An 11.5 kg battery stands on the floor of a tracked robot's steel body and must not creep forward or back. A strap over the top already holds it down and sideways; this part does the rest.

Take the battery's centre as datum, X across the vehicle and Y along it. The battery is 260 mm in X and 155 in Y, with a flat base. The strap's feet reach X = ±162 and stand on this part. Their M6 screws go down at X = ±151, Y = ±17 into the floor.

The floor is flat and 352 mm wide. On one side in Y, two bosses begin at 84 mm; on the other, a cross tube begins at 86 mm. Both start within 15 mm of the floor.

Allow 3 g in a bump, about 340 N along Y. Some rain gets in. 120 a year.

Two upturned lips, in front of and behind the battery, are all the job needs. The tray is one piece of 2 mm 5052 aluminium, laser cut and folded twice, then powder coated against the wet.

Space along the vehicle is tight. The lips' outer faces are 165 mm apart, or 82.5 mm from the middle, which leaves 1.5 mm to the bosses and 3.5 mm to the cross tube. Inside, the flat floor runs 1 mm past the battery on each side before the 2 mm bend begins, so the battery stands flat and not on the radius.

The lips are 25 mm high. If the battery pushes with 340 N at the very top of one, over its 260 mm length, the bend sees roughly 45 MPa, far below the sheet's yield.

Across the vehicle the tray is 326 mm long, so the strap's feet rest fully on it. The strap's own screws pass through four 6.6 mm holes and hold both pieces.

The part in CadQuery (millimetres):

```python
"""Battery tray. Its X runs along the chassis."""

import cadquery as cq

TRAY = 2
CLEAR = {3: 3.4, 4: 4.5, 6: 6.6, 8: 9, 10: 11}  # clearance holes
FOOT_LAND = 11  # from the edge of a folded foot to its screws
BEND_R = {2: 2, 4: 4}  # inside, by thickness
BATTERY = (260, 155, 180)
BATTERY_TRAY_W, BATTERY_LIP, BATTERY_PLAY = 326, 25, 1
STRAP_FOOT = 28
STRAP_X = BATTERY[0] / 2 + 3 + TRAY / 2
STRAP_HOLES = [(s * (STRAP_X + STRAP_FOOT - FOOT_LAND), y) for s in (1, -1) for y in (-17, 17)]

LIP_X = BATTERY[1] / 2 + BATTERY_PLAY + BEND_R[TRAY] + TRAY / 2

inside = (
    cq.Workplane("XY", origin=(0, 0, TRAY))
    .box(2 * LIP_X - TRAY, BATTERY_TRAY_W, BATTERY_LIP, centered=(True, True, False))
    .edges("|Y and <Z")
    .fillet(BEND_R[TRAY])
)

result = (
    cq.Workplane("XY")
    .box(2 * LIP_X + TRAY, BATTERY_TRAY_W, BATTERY_LIP, centered=(True, True, False))
    .edges("|Y and <Z")
    .fillet(BEND_R[TRAY] + TRAY)
    .cut(inside)
    .copyWorkplane(cq.Workplane("XY", origin=(0, 0, TRAY)))
    .pushPoints([(y, x) for x, y in STRAP_HOLES])
    .hole(CLEAR[6])
)
```
